The outward half of a toy robot's right shin closes on an upright middle plane against an inner half, with the knee joint between them; the knee's centre on that plane is the datum. The acetal thigh ends there in an eye 4.4 mm wide and 6.6 mm across, bored 3.7 mm, with a 2 mm wide tail reaching 4.7 mm that must stop the leg when straight, and a 3.5 x 1.5 mm rubber ring on each side needs squeezing to 1.2 mm; the inner half has a 3.5 mm socket from 3.4 to 4.6 mm inward. The knee bends by 60°, the shin backward, and the thigh above its eye is 5 mm wide and 4 mm deep. A 1.7 x 5 mm tapping screw joins the halves 2.4 mm behind and 6.1 mm below the knee's centre; in the inner half its head sits 3.6 mm inward, and a boss up to 3.6 mm thick has room as far as 2.45 mm inward. The foot turns on a 3.5 mm pivot 9 mm behind and 18.3 mm below, in a slot 5.8 mm wide that both halves share. A foot may be pulled with 90 N and the knee twisted with 0.45 N m for ten seconds; 100,000 a year.

I mould the knee's pin on this half, in ABS against the thigh's acetal. It tapers from 3.5 to 3.3 mm, crosses the eye and enters the inner half's socket by 1.1 mm, so it is held at both ends. With 90 N spread over the eye it bends with about 104 N mm, or 26 MPa. The twist loads it more: the tail meets its stop about 4 mm from the axis, so 0.45 N m puts 113 N on the pin, which makes 129 N mm, or 33 MPa. At the full 60° of bend it is worse: the thigh lands on the edge of the shell's back wall, with a lever of only 2.9 mm, so the same twist puts 155 N on the pin, which makes 178 N mm, or 45 MPa. That is about where ABS yields, and its root will see more, so I count on no margin there: as drawn, the pin misses the twist. It must become a separate steel pin, 3.5 mm thick and 9.3 mm long, set in a hole 1.5 mm deep in this half's pad and held at its other end by the inner half's socket. I want a pull and twist test early.

A round pad 3.4 mm from the middle squeezes the ring. The rings push the halves apart, so the only screw sits 6.6 mm from the knee's axis, and a tie and a rib join its boss to the pad, the stop and the front wall. The seam may still open slightly at the kneecap.

The bell-shaped shell is 1.2 mm thick. Low at the back, a solid tongue 2.8 mm thick carries half of the ankle's bore. With its other half it fills the foot's slot, with 0.1 mm to spare a side.

The model, in build123d:

```python
"""Shin outer right."""

import math
from functools import cache
from build123d import *

LIMB_WALL = 1.2
RIB = 1.2
DRAFT, PIN_DRAFT = 1.0, 0.6  # degrees
PLAY, BOND = 0.1, 0.05  # a side, between loose and between bonded pieces
SNUG = 0.02  # play between the thigh's tail and the stop
RING_GAP = 1.2
GROOVE_W = 0.55
LIMB_GROOVE_W = 0.4
LIMB_GROOVE_DEPTH = 0.3
PILOT = 1.6
SMALL_PILOT = 1.35
SMALL_BOSS = 3.5
KNEE_D, KNEE_W, KNEE_PIN, KNEE_TAIL = 6.6, 4.4, 3.5, (2, 4.7)
SHIN = [(5, 4.9, -6.1, 3.2, 3.2), (-3, 6.7, -8.9, 5.2, 2.6), (-10, 7.9, -9.1, 7.2, 2.5), (-17, 8.2, -8.4, 8, 2.5)]
SHIN_EDGE = [(-12, 4.2), (10, 4), (10, -7.4), (2.2, -13.7), (-5.2, -14.2), (-7.4, -10.5), (-12, -10.5)]  # y, z
KNEE_SLOT, KNEE_SLOT_Z = 3.5, -0.3  # half width and floor
KNEECAP_LINE = [(-2.4, 4.6), (-7.9, -3.1), (-11, -3.1)]
SKIRT_LINE = [(-7.4, -12), (0.4, -10.8), (3.7, -7.5), (9, -7.2)]
SHIN_SCREW, SHIN_SCREW_SEAT, SHIN_PILOT_L = (2.4, -6.1), -3.6, 7  # close under the knee, whose rings it squeezes
KNEE_TIE, KNEE_TIE_AT = (4.4, 2.8), (1.2, -3.6)  # joins the ring's pad and the stop to the screw's boss
KNEECAP_RIB, KNEECAP_RIB_AT = (10, RIB), (-4, -4.5)  # from that boss to the front wall
KNEE_STOP, KNEE_SOCKET = (4, 1.8), 1.2  # the rib that stops the straight leg; depth of the pin's socket
ANKLE, ANKLE_R, ANKLE_HALF = (9, -18.3), 3.3, 2.8  # the shin's tongue
SHIN_TONGUE = [(2.6, -6), (5.8, -6), (7.4, -9), (11.7, -16.7), (5.9, -19.1), (3, -9.6)]  # y, z
ANKLE_PIVOT = 3.5


def slope(degrees):
    return math.tan(math.radians(degrees))


def outline(points, radius=0.0, grow=0.0):
    """A flat polygon, grown all round, with round corners."""
    wire = Wire.make_polygon(points)
    face = Face(wire.offset_2d(grow, kind=Kind.INTERSECTION) if grow else wire)
    face = face if face.normal_at().Z > 0 else -face
    return face.fillet_2d(radius, face.vertices()) if radius else face


def panel_line(points, radius, width=GROOVE_W):
    """The band that a groove takes along a line with round corners."""
    with BuildLine() as line:
        FilletPolyline(*points, radius=radius)
    return Face(line.wire().offset_2d(width / 2))


def prism(face, plane, way):
    return Solid.extrude(plane * face, way)


def post(plane, at, d, length, draft=PIN_DRAFT):
    """A boss or core pin that starts d across on the plane, and widens along its normal (or against it, if length is negative)."""
    base = Plane(plane.from_local_coords(at), z_dir=plane.z_dir * math.copysign(1, length))
    if not draft:
        return Solid.make_cylinder(d / 2, abs(length), base)
    return Solid.make_cone(d / 2, d / 2 + abs(length) * slope(draft), abs(length), base)


def block(plane, at, w, h, length, draft=PIN_DRAFT):
    """A rib or pocket that starts w x h on the plane, and widens like a post."""
    ends = [(0, 0), (length, abs(length) * slope(draft))]
    return faceted(*[[plane.from_local_coords((at[0] + a * (w / 2 + more), at[1] + b * (h / 2 + more), z))
                      for a, b in ((1, 1), (-1, 1), (-1, -1), (1, -1))] for z, more in ends])


def turned(rows, plane=Plane.YZ):
    """A solid of revolution about the plane's normal, from rows of (length, radius)."""
    rows = [(rows[0][0], 0)] * bool(rows[0][1]) + list(rows) + [(rows[-1][0], 0)] * bool(rows[-1][1])
    return Solid.revolve(Face(Wire.make_polygon([plane.from_local_coords((r, 0, h)) for h, r in rows])), 360, Axis(plane.origin, plane.z_dir))


def ring(points):
    return Wire([Edge.make_spline(points, periodic=True, parameters=list(range(len(points) + 1)))])


def faceted(*sections):
    """A solid through polygons, with a facet between each two edges."""
    sections = [[Vector(p) for p in s] for s in sections]
    faces = [Face(Wire.make_polygon(s)) for s in (sections[0], sections[-1])]
    for near, far in zip(sections, sections[1:]):
        for k in range(len(near)):
            a, b, c, d = near[k - 1], near[k], far[k], far[k - 1]
            flat = abs((b - a).cross(d - a).normalized().dot(c - a)) < 1e-7
            faces.append(Face(Wire.make_polygon([a, b, c, d])) if flat else Face.make_surface_from_curves(Edge.make_line(a, b), Edge.make_line(d, c)))
    return Solid(Shell(faces)).fix()


def pilot(plane, at, length, d=PILOT):
    """A pilot hole with its lead-in, along the plane's normal (or against it, if length is negative)."""
    base = Plane(plane.from_local_coords(at), z_dir=plane.z_dir * math.copysign(1, length))
    return turned([(-0.1, d / 2 + 0.35), (0.25, d / 2 + 0.03), (abs(length), d / 2 + 0.03 - abs(length) * slope(PIN_DRAFT))], base)


@cache
def shin_bell(inset=0.0):
    sections = []
    for z, half, front, back, full in SHIN:
        points = []
        for k in range(20):
            c, s = -math.cos(k * math.pi / 10), -math.sin(k * math.pi / 10)
            reach = (abs(c) ** full + abs(s) ** full) ** (-1 / full)
            side = (half - inset) * reach * c
            points.append((side, (front + back) / 2 + ((back - front) / 2 - inset - abs(side) * slope(2)) * reach * s, z))
        sections.append(ring(points))
    return Solid.make_loft(sections)


def shin_edge():
    """The side view of the shin, drafted from the seam."""
    top = max(z for _, z in SHIN_EDGE)
    return faceted(*[[(x, y, z + x * slope(DRAFT) * (-1 if z > top - 1 else 1)) for y, z in SHIN_EDGE] for x in (-4, 10)])


def knee_slot():
    return block(Plane.YZ.offset(KNEE_SLOT), (4, KNEE_SLOT_Z + 5), 10, 10, -8)


KNEE_SHOULDER = KNEE_W / 2 + RING_GAP


def shin_half(screw_boss):
    """The half on the +X side of the seam, with its half of the knee's stop and of the ankle's tongue."""
    tail_w, tail_l = KNEE_TAIL
    stop = block(Plane.YZ, ((tail_w + KNEE_STOP[0]) / 2 + SNUG, 0.6 - tail_l), *KNEE_STOP, 10)
    tie = block(Plane.YZ.offset(KNEE_SHOULDER + PLAY), KNEE_TIE_AT, *KNEE_TIE, 8)
    rib = block(Plane.YZ.offset(BOND - SHIN_SCREW_SEAT - LIMB_WALL), KNEECAP_RIB_AT, *KNEECAP_RIB, 10)
    with BuildPart() as half:
        Box(12, 40, 60, align=(Align.MIN, Align.CENTER, Align.CENTER))
        add(shin_bell(LIMB_WALL), mode=Mode.SUBTRACT)
        add(stop)
        add([knee_slot(), post(Plane.YZ.offset(KNEE_SHOULDER + BOND), (0, 0), KNEE_D + 0.4, -5, 0)], mode=Mode.SUBTRACT)
        add(post(Plane.YZ.offset(KNEE_SHOULDER), (0, 0), KNEE_D - 0.4, 8))  # presses a ring on the knee's eye
        add([screw_boss, tie, rib])
        extrude(Plane.YZ * outline(SHIN_TONGUE, grow=-PLAY), amount=10, dir=(1, 0, 0), taper=-DRAFT)  # root of the tongue
        add(shin_bell(), mode=Mode.INTERSECT)
        add(shin_edge(), mode=Mode.INTERSECT)
        with BuildSketch(Plane.YZ):
            add(outline(SHIN_TONGUE))
            with Locations(ANKLE):
                Circle(ANKLE_R)
        extrude(amount=ANKLE_HALF)
        add([post(Plane.YZ.offset(-1), ANKLE, ANKLE_PIVOT + 2 * PLAY, 2 * ANKLE_HALF, 0), shin_groove(KNEECAP_LINE)], mode=Mode.SUBTRACT)
    return half.part


def shin_groove(line):
    return prism(panel_line(line, 0.6, LIMB_GROOVE_W), Plane.YZ.offset(-1), (12, 0, 0)) - shin_bell(LIMB_GROOVE_DEPTH)


@cache
def make_shin_outer_left():
    boss_end = SHIN_SCREW_SEAT + LIMB_WALL
    pin_end = PLAY - KNEE_SHOULDER - KNEE_SOCKET
    with BuildPart() as half:
        add(shin_half(post(Plane.YZ, SHIN_SCREW, SMALL_BOSS, 10)))
        add(post(Plane.YZ.offset(PLAY), SHIN_SCREW, SMALL_BOSS - PLAY, boss_end - PLAY, 0))
        add(turned([(KNEE_SHOULDER + 0.5, KNEE_PIN / 2), (pin_end + 0.2, KNEE_PIN / 2 - 0.08), (pin_end, KNEE_PIN / 2 - 0.3)]))  # knee pin
        add(pilot(Plane.YZ.offset(boss_end), SHIN_SCREW, SHIN_PILOT_L, SMALL_PILOT), mode=Mode.SUBTRACT)
        add(shin_groove(SKIRT_LINE), mode=Mode.SUBTRACT)
    return half.part


piece = make_shin_outer_left()
plane = Plane.YZ

with BuildPart() as copy:
    mirror(piece, about=plane)

result = copy.part
```
